- Closes the cable chamber on the side of a robot's elbow and carries a welding conduit across it.
- Datum: the elbow axis, on the chamber's milled rim; x forward, z up, heights outward.
- Rim outline, corners rounded about 13.5 mm: (68.4, 129), (109, 88.4), (147.6, 88.4), (147.6, 259.6), (68.4, 259.6). The opening lies about 7.5 mm inside it.
- Solid bosses, 17 mm across, stand level with the rim at (139, 104), (140, 172), (138, 248), (78, 248) and (76, 172).
- A notch, 50 mm long, takes up most of the rim's slanting side. A rubber block fills it level with the rim and leads two other conduits in; the cover holds it down.
- Two conduit clips, each held at one point, sit at (102, 122) and (98, 214), 20 mm above the rim. The conduit weighs about 1 kg a metre; loops of 450 and 385 mm swing from the clips.
- Spatter, dust, and knocks against fixtures.
- Opened for cable repair.
- 1,500 a year.

A flat sheet would close the chamber, but the clips need firm threads 20 mm above the rim, and the cover will be knocked. A shallow A356 dish gives both. It is small and simple enough for a gravity die, which pays at 1,500 a year.

The outline stays about 0.5 mm inside the rim. The top is 4 mm thick and the sides about 5 mm. They slope at 24°, which frees the casting from the die. The seam is milled flat.

Five M5 screws go into the bosses, with 5 mm of metal under each head. The sloping side passes right there, so each head sits in a scallop that opens toward the rim and lets a key in straight. Between its clips the conduit bows out over the head at (140, 172), so one clip is undone before that screw.

Under each clip the wall thickens inward to 11 mm, for an M6 thread nearly twice its diameter long. A thread in the bare 4 mm wall would soon work loose under a swinging conduit.

CAD program (FreeCAD, mm):

```python
"""Chest cover. The origin lies on the elbow axis, 140 mm inward of the rim; outward is -Y."""

import math
import FreeCAD as App
import Part
from FreeCAD import Vector

STOCK = 3  # machining stock on castings
CLEAR = {5: 5.5}
OUT = Vector(0, -1, 0)


def oblong(u0, u1, v0, v1, r):
    return [(u0, v0, r), (u1, v0, r), (u1, v1, r), (u0, v1, r)]


def outline(corners, y):
    """A closed wire of lines and arcs through corners (x, z, radius), at height y."""
    points = [Vector(u, y, v) for u, v, r in corners]
    turns = []
    for k, here in enumerate(points):
        r = corners[k][2]
        back = (points[k - 1] - here).normalize()
        on = (points[(k + 1) % len(points)] - here).normalize()
        half = math.acos(back.dot(on)) / 2
        middle = here + (back + on).normalize() * (r / math.sin(half) - r)
        turns.append((here + back * (r / math.tan(half)), middle, here + on * (r / math.tan(half))))
    edges = []
    for (start, middle, end), following in zip(turns, turns[1:] + turns[:1]):
        edges.append(Part.Arc(start, middle, end).toShape())
        edges.append(Part.LineSegment(end, following[0]).toShape())
    return Part.Wire(edges)


def inset(corners, by, least=3):
    """A counter-clockwise convex outline, moved inward."""
    points = [Vector(u, v, 0) for u, v, r in corners]
    moved = []
    for k, here in enumerate(points):
        come = (here - points[k - 1]).normalize()
        go = (points[(k + 1) % len(points)] - here).normalize()
        there = here + Vector(-come.y - go.y, come.x + go.x, 0) * (by / (1 + come.dot(go)))
        moved.append((there.x, there.y, max(corners[k][2] - by, least)))
    return moved


def drafted(y, corners, height, edge, draft):
    """A block that stands outward from y, with drafted sides and a rounded top edge."""
    top = y - height
    narrow = inset(corners, height * math.tan(math.radians(draft)))
    block = Part.makeLoft([outline(corners, y), outline(narrow, top)], True, True)
    return block.makeFillet(edge, [e for e in block.Edges if abs(e.CenterOfMass.y - top) < 0.01])


CHEST = [(66, 128, 16), (108, 86, 16), (150, 86, 16), (150, 262, 16), (66, 262, 16)]  # cable chest, seen from the side
CHEST_Y = -140
COVER_H, COVER_SLOPE, COVER_WALL = 20, 24, 4
CHEST_LID = inset(CHEST, 3)

BOLT_M = 5
BOLT_Y = CHEST_Y - 5  # under the heads
CHEST_BOLTS = [(139, 104), (140, 172), (138, 248), (78, 248), (76, 172)]
CHEST_CLIPS = [(102, 122), (98, 214)]


def chest_cover_body():
    foot = inset(CHEST_LID, -STOCK * math.tan(math.radians(COVER_SLOPE)))
    return drafted(CHEST_Y + STOCK, foot, COVER_H + STOCK, 3, COVER_SLOPE)


def cover_room():
    room = drafted(CHEST_Y + STOCK, inset(CHEST_LID, COVER_WALL), COVER_H + STOCK - COVER_WALL, 2, COVER_SLOPE)
    for x, z in CHEST_BOLTS:
        room = room.cut(Part.makeCone(BOLT_M + 4, BOLT_M + 6, COVER_H + STOCK, Vector(x, CHEST_Y + STOCK, z), OUT))
    for x, z in CHEST_CLIPS:
        end = CHEST_Y - COVER_H + 11
        boss = Part.makeCone(6, 8, 11, Vector(x, end, z), OUT)
        boss = boss.makeFillet(1, [e for e in boss.Edges if abs(e.CenterOfMass.y - end) < 0.01])
        room = room.cut(boss)
    return room


def cover_cuts():
    """Each screw sits in a scallop that opens toward the rim."""
    r = BOLT_M + 1
    cuts = [Part.makeBox(100, STOCK + 3, 200, Vector(60, CHEST_Y, 80))]
    for x, z in CHEST_BOLTS:
        cuts.append(Part.makeCylinder(CLEAR[BOLT_M] / 2, 7, Vector(x, CHEST_Y + 1, z), OUT))
    rim = outline(CHEST_LID, BOLT_Y)
    scallop = Part.Face(outline(oblong(-r, 18, -r, r, r - 0.2), BOLT_Y)).extrude(OUT * (COVER_H + 1))
    for x, z in CHEST_BOLTS:
        bolt = Vector(x, BOLT_Y, z)
        out = rim.distToShape(Part.Vertex(bolt))[1][0][0] - bolt
        angle = math.degrees(math.atan2(out.z, out.x))
        cuts.append(scallop.rotated(Vector(0, 0, 0), OUT, angle).translated(Vector(x, 0, z)))
    return cuts


CHEST_COVER_CUTS = cover_cuts() + [
    Part.makeCylinder(3, 15, Vector(x, CHEST_Y - COVER_H - 1, z), Vector(0, 1, 0)) for x, z in CHEST_CLIPS
]

cover = chest_cover_body().cut(cover_room())
for tool in CHEST_COVER_CUTS:
    cover = cover.cut(tool)

result = cover
Part.show(result)
```
